In a robot's cart lock, a lever and two links pass movement from one slide to the other. They turn on five equal pivots, and this is the bearing piece of each.

- Moving part: zinc-plated steel, 5 mm thick, with an 8 mm reamed eye.
- An M5 button-head screw, head 9.5 mm, goes down through the pivot into a flat metal face. It must be fully tightened while the link stays free.
- The link must not lift off.
- Worst load: 800 N across the lever's middle pivot, if a pin jams.
- Swing: about 45° a stroke, slowly, with grease.
- 2,500 a year.

The screw must clamp something other than the link, so the collar is a sleeve a little longer than the link is thick. The screw presses it onto the face below, and the link turns round it.

The sleeve is 7.94 mm in an 8 mm eye. It stands 5.3 mm high under a 13 mm flange, which leaves the 5 mm link 0.3 mm of end play. The flange is 1.5 mm thick. It keeps the link down and spreads the screw's head.

800 N on 7.94 x 5 mm is 20 MPa, which greased phosphor bronze takes easily at this speed. It also runs well against plated steel.

I turn it from bar in one piece with a 5.2 mm bore. A 0.3 mm chamfer at the foot leads it into the eye.

The model, in FreeCAD:

```python
"""Pivot collar. A screw clamps it; link or lever turns on it, under its flange."""

import FreeCAD as App
import Part
from FreeCAD import Vector

LINK_T = 5
LINK_EYE = 8
COLLAR_L = LINK_T + 1.8


def disc(d, z0, z1):
    return Part.makeCylinder(d / 2, z1 - z0, Vector(0, 0, z0))


def rims(shape, *heights):
    """The round edges at these heights."""
    return [e for e in shape.Edges if isinstance(e.Curve, Part.Circle) and any(abs(e.Curve.Center.z - z) < 1e-4 for z in heights)]


collar = disc(LINK_EYE - 0.06, 0, COLLAR_L)
collar = collar.fuse(disc(13, LINK_T + 0.3, COLLAR_L)).removeSplitter()
collar = collar.makeChamfer(0.3, rims(collar, 0))
collar = collar.cut(Part.makeCylinder(2.6, COLLAR_L))

result = collar
Part.show(result)
```
